Half of a walking robot's thigh cover; the same piece fits the left thigh's outer side and the right thigh's inner side, so 40 a year. Datum: hip pitch axis in the leg's mid-plane; x away from that plane, y rear, z up, mm.
- Frame face at x 29, with M3 threads at (y, z) = (-44, -92), (44, -92), (-17, -226), (19, -256).
- A drive of 132 diameter sits on the hip axis. On the left thigh's outer side it turns against the thigh; on the right thigh's inner side it is fixed to it, and a cable of 5 comes round behind it, through (x, y, z) = (36, 74, -26) and (8, 62, -38), to the mid-plane.
- A push rod works in the mid-plane, down the front, and stays open to view.
- Knee axis at z -315. A bearing boss of 48 reaches x 36. The shin's cover sweeps round outside a radius of 55.5.
- With the knee folded, the calf fills the room behind y 8 and below z -112 out to x 62.2; only x 29 to 33.5 stays free, ahead of y 25. At the knee's stop, a crank tip needs room forward to y -15 near z -226, out to x 46.
- Stay inside x 99.

The folded calf decides this shape. Below z -112 the back of the shell is only a side cheek, with its inner face at x 65 or more, which leaves at least 2.8 mm beside the calf. In front, an inner wall at x 26 borders the slot for the rod.

A 138 mm opening round the hip axis gives the drive 3 mm of running gap. The knee gets a drum of 104 mm, 3.5 mm inside the shin cover's sweep. The widest bulge reaches x 92.

Sintered PA12 suits it: lofted skin, drum and screw seats come out as one piece, 2.5 mm thick over most of its area, and it is then painted.

Three screws sit in ordinary bosses. The fourth lies where the calf folds in, so a boss out to the skin would be hit. It gets a flat lug 3 mm thick, rooted on the drum, and the key goes through a plain hole in the skin. On the lug's face, the screw's button head, 1.65 mm high, would reach x 33.65, which is 0.15 mm into the calf's room. So the head's seat is sunk 1 mm into the lug, to x 31, which leaves 2 mm under the head; the head clears by 0.85 mm. The boss above is relieved at its rear, from x 32 to 48.5, for the crank tip.

The model, in FreeCAD:

```python
"""Thigh shell A."""

import math

import FreeCAD as App
import Part
from FreeCAD import Vector

THIGH = 315
CLEAR = {2.5: 2.9, 3: 3.4, 4: 4.5, 5: 5.5, 6: 6.6}
THIGH_OUT = 29
THIGH_BOSSES = [(-44, -92), (44, -92), (-17, -226), (19, -256)]
THIGH_LUG_ROOT = (16, -267, 8)                                # on the knee drum, for the lowest of these screws
THIGH_LUG_SINK = 1                                            # depth of the head's seat in this lug, which keeps the head clear of the folded calf
CRANK_RELIEF = (-15, 0, -240, -212)                           # in the boss above it, for the ankle crank's tip when the knee is on its stop
CRANK_OUT = 46
WALL, SEAM, BOSS_D, WELL_D, BOSS_FLOOR = 2.5, 1, 11, 6.6, 3
THIGH_ROWS = [(-19, -66, 70, 76), (-45, -83, 74, 82), (-85, -90, 76, 84), (-112, -80, 72, 80), (-145, -69, 61, 72), (-200, -61, 50, 69),
              (-260, -54, 43, 68), (-315, -50, 40, 68)]
THIGH_BULGE = [(-58, -8, 79, 92), (-100, -2, 79, 90), (-130, 8, 68, 80), (-160, 18, 52, 66)]
THIGH_SLOT, THIGH_RELIEF, THIGH_HEEL, KNEE_HOLLOW, KNEE_CAP_D, KNEE_CAP_X = 26, 69, -66, -112, 104, 78
FAR = 1000


def polar(r, angle, u=0, v=0):
    return u + r * math.cos(math.radians(angle)), v + r * math.sin(math.radians(angle))


def outline(corners):
    """A face through corners (u, v), or (u, v, radius) where they are rounded."""
    points, runs = [Vector(c[0], c[1], 0) for c in corners], []
    for k, corner in enumerate(corners):
        p, r = points[k], corner[2] if len(corner) > 2 else 0
        a, b = (points[k - 1] - p).normalize(), (points[(k + 1) % len(points)] - p).normalize()
        half = a.getAngle(b) / 2
        if r:
            runs.append((p + a * (r / math.tan(half)), p + (a + b).normalize() * (r / math.sin(half) - r), p + b * (r / math.tan(half))))
        else:
            runs.append((p,))
    return joined(runs)


def around(circles):
    """A face drawn taut round circles (u, v, radius), anticlockwise; a negative radius is a hollow."""
    normals, runs = [], []
    for (u, v, r), (p, q, s) in zip(circles, [*circles[1:], circles[0]]):
        normals.append(math.degrees(math.atan2(q - v, p - u) - math.acos((r - s) / math.hypot(p - u, q - v))))
    for k, (u, v, r) in enumerate(circles):
        turn = (normals[k] - normals[k - 1]) % 360 - 360 * (r < 0)
        runs.append([Vector(*polar(r, normals[k - 1] + turn * f, u, v), 0) for f in ((0, 0.5, 1) if r else (0,))])
    return joined(runs)


def joined(runs):
    """Corner points and three-point arcs, closed by lines."""
    edges = []
    for run, following in zip(runs, [*runs[1:], runs[0]]):
        if len(run) == 3:
            edges.append(Part.Arc(*run).toShape())
        if (following[0] - run[-1]).Length > 1e-6:
            edges.append(Part.LineSegment(run[-1], following[0]).toShape())
    return Part.Face(Part.Wire(edges))


def disc(d, u=0, v=0):
    return Part.Face(Part.Wire(Part.makeCircle(d / 2, Vector(u, v, 0))))


def panel(u0, u1, v0, v1):
    return outline([(u0, v0), (u1, v0), (u1, v1), (u0, v1)])


def inset(corners, by):
    """Corners of an anticlockwise outline, moved inward."""
    points, out = [Vector(c[0], c[1], 0) for c in corners], []
    for k, corner in enumerate(corners):
        a, b = (Vector(0, 0, 1).cross(w.normalize()) for w in (points[k] - points[k - 1], points[(k + 1) % len(points)] - points[k]))
        p = points[k] + (a + b) * (by / (1 + a.dot(b)))
        out.append((p.x, p.y, *(max(r - math.copysign(1, a.cross(b).z) * by, 0.5) for r in corner[2:])))
    return out


def prism(start, end, face):
    """A face drawn in (y, z), extruded along x from start to end."""
    place = App.Placement(Vector(start, 0, 0), App.Rotation(Vector(1, 1, 1), 120))
    return face.transformed(place.toMatrix()).extrude(Vector(end - start, 0, 0))


def pocket(body, start, end, *faces):
    return body.cut([prism(start, end, face) for face in faces])


def holes(body, start, end, d, spots=((0, 0),)):
    return pocket(body, start, end, *[disc(d, *spot) for spot in spots])


def counterbored(body, face, through, size, spots, depth, d):
    """Clearance holes for cap screws whose heads are sunk in face."""
    body = holes(body, face, through, CLEAR[size], spots)
    return holes(body, face, face + math.copysign(depth, through - face), d, spots)


def spun(corners, at):
    """A body of revolution about z, from corners (radius, z, rounding)."""
    upright = App.Placement(Vector(0, 0, 0), App.Rotation(Vector(1, 0, 0), 90))
    profile = outline(corners).transformed(upright.toMatrix())
    return profile.revolve(Vector(0, 0, 0), Vector(0, 0, 1), 360).transformed(at.toMatrix())


def faired(rows, count):
    """Rows at even steps, on curves that pass through the given ones without overshoot."""
    steps = [math.dist(a, b) for a, b in zip(rows, rows[1:])]
    rates = [[(v - u) / h for u, v in zip(a, b)] for a, b, h in zip(rows, rows[1:], steps)]
    slopes = [rates[0], *([2 * p * q / (p + q) if p * q > 0 else 0 for p, q in zip(a, b)] for a, b in zip(rates, rates[1:])), rates[-1]]
    out = []
    for i in range(count):
        s, k = i * sum(steps) / (count - 1), 0
        while k < len(steps) - 1 and s > steps[k]:
            s, k = s - steps[k], k + 1
        t, h = s / steps[k], steps[k]
        out.append([(1 + 2 * t) * (1 - t) ** 2 * a + t * (1 - t) ** 2 * h * p + t * t * (3 - 2 * t) * b + t * t * (t - 1) * h * q
                    for a, b, p, q in zip(rows[k], rows[k + 1], slopes[k], slopes[k + 1])])
    return out


def lofted(rows, section, wall=0, ends=(0, 0), count=14):
    """A smooth body through rows; section gives a row's corners. With wall, the room inside it, whose ends are moved by ends."""
    rows = [(rows[0][0] + ends[0], *rows[0][1:]), *rows[1:-1], (rows[-1][0] + ends[1], *rows[-1][1:])]
    wires = [outline(inset(section(*row), wall)).OuterWire.translated(Vector(0, 0, at)) for at, *row in faired(rows, count)]
    return Part.makeLoft(wires, True, False, False, 8)


def screw_bosses(body, skin, seat, spots):
    """Bosses from a seat on the frame out to the skin, each with a well for an M3 button head."""
    body = body.fuse([prism(seat, seat + 150, disc(BOSS_D, *spot)).common(skin) for spot in spots]).removeSplitter()
    body = holes(body, seat - 1, seat + 150, CLEAR[3], spots)
    return holes(body, seat + BOSS_FLOOR, seat + 150, WELL_D, spots)


def cap_face(x, ring):
    """The face of a round cap: a centre disc inside a shallow ring groove."""
    return [(ring + 4, x, 3), (ring, x - 3, 2), (ring - 4, x - 3, 2), (ring - 8, x, 3), (0, x)]


def thigh_section(front, back, half):
    return [(-12, front - 2, 4), (half, front + 2, 13), (half, back, 16), (-12, back, 4)]


def bulge_section(front, back, half):
    return [(THIGH_SLOT - 2, front, 4), (half - 14, front, 4), (half, front + 14, 8), (half, back, 11), (THIGH_SLOT - 2, back, 4)]


def make_thigh_shell_a():
    """Outer shell of the left thigh and inner shell of the right."""
    r, knee = KNEE_CAP_D / 2, App.Placement(Vector(0, 0, -THIGH), App.Rotation(Vector(0, 1, 0), 90))
    drum = spun([(0, THIGH_SLOT), (r, THIGH_SLOT), (r, KNEE_CAP_X - 9, 8), (r - 9, KNEE_CAP_X, 5), *cap_face(KNEE_CAP_X, 35)], knee)
    drum_room = spun([(0, 0), (r - WALL, 0), (r - WALL, KNEE_CAP_X - 10.5, 5), (r - 7.5, KNEE_CAP_X - 5.5), (0, KNEE_CAP_X - 5.5)], knee)
    skin, room = lofted(THIGH_ROWS, thigh_section), lofted(THIGH_ROWS, thigh_section, WALL, (-WALL, -1))
    bulge, bulge_room = lofted(THIGH_BULGE, bulge_section, count=8), lofted(THIGH_BULGE, bulge_section, WALL, (1, WALL), count=8)

    shell = skin.fuse(bulge).removeSplitter()
    relief = prism(-20, FAR, disc(2 * (THIGH_RELIEF + WALL)))
    shell = shell.cut([hollow.cut(relief) for hollow in (room, bulge_room)])
    web = prism(THIGH_SLOT, THIGH_SLOT + WALL, outline([(-99, -10), (-70, -30), (-58, -90), (-56, -150), (-44, -272), (-99, -272)]))
    shell = shell.fuse(web.common(lofted(THIGH_ROWS, thigh_section, 1, (-1, 1)))).removeSplitter()
    shell = pocket(shell, -20, THIGH_ROWS[-1][3] - WALL - 0.5, panel(8, FAR, -FAR, KNEE_HOLLOW))          # the calf folds in here
    shell = shell.fuse(drum).removeSplitter()
    shell = shell.cut([drum_room, prism(0, KNEE_CAP_X - 14, panel(-44, 7, -THIGH, -240))])
    shell = holes(shell, -20, FAR, 2 * THIGH_RELIEF)
    shell = pocket(shell, -20, FAR, panel(0, FAR, THIGH_HEEL, 50))
    shell = pocket(shell, -20, SEAM / 2, panel(-FAR, FAR, -FAR, 50))
    shell = pocket(shell, -20, THIGH_SLOT, outline([(-FAR, 50), (-FAR, -FAR), (FAR, -FAR), (FAR, KNEE_HOLLOW - 1), (20, KNEE_HOLLOW - 1), (20, 50)]))
    shell = pocket(shell, -20, THIGH_OUT + 1, outline([(-71, 0), (-71, -22), (-57, -60), (-57, -100), (-34, -170), (-34, -290), (58, -290), (54, -140), (60, 0)]))
    shell = screw_bosses(shell, lofted(THIGH_ROWS, thigh_section, 1), THIGH_OUT, THIGH_BOSSES[::2])
    shell = screw_bosses(shell, lofted(THIGH_BULGE, bulge_section, 1, count=8), THIGH_OUT, THIGH_BOSSES[1:2])
    # Calf and ankle crank fold in over the lowest screw: it sits on a flat lug, behind a plain hole in the skin
    lug = prism(THIGH_OUT, THIGH_OUT + BOSS_FLOOR, around([(*THIGH_BOSSES[3], BOSS_D / 2), THIGH_LUG_ROOT]))
    shell = shell.fuse(lug).removeSplitter()
    shell = counterbored(shell, KNEE_CAP_X, THIGH_OUT, 3, THIGH_BOSSES[3:], KNEE_CAP_X - THIGH_OUT - BOSS_FLOOR + THIGH_LUG_SINK, WELL_D)
    shell = pocket(shell, THIGH_OUT + BOSS_FLOOR, CRANK_OUT + WALL, panel(*CRANK_RELIEF))
    return shell.removeSplitter()


result = make_thigh_shell_a()
Part.show(result)
```
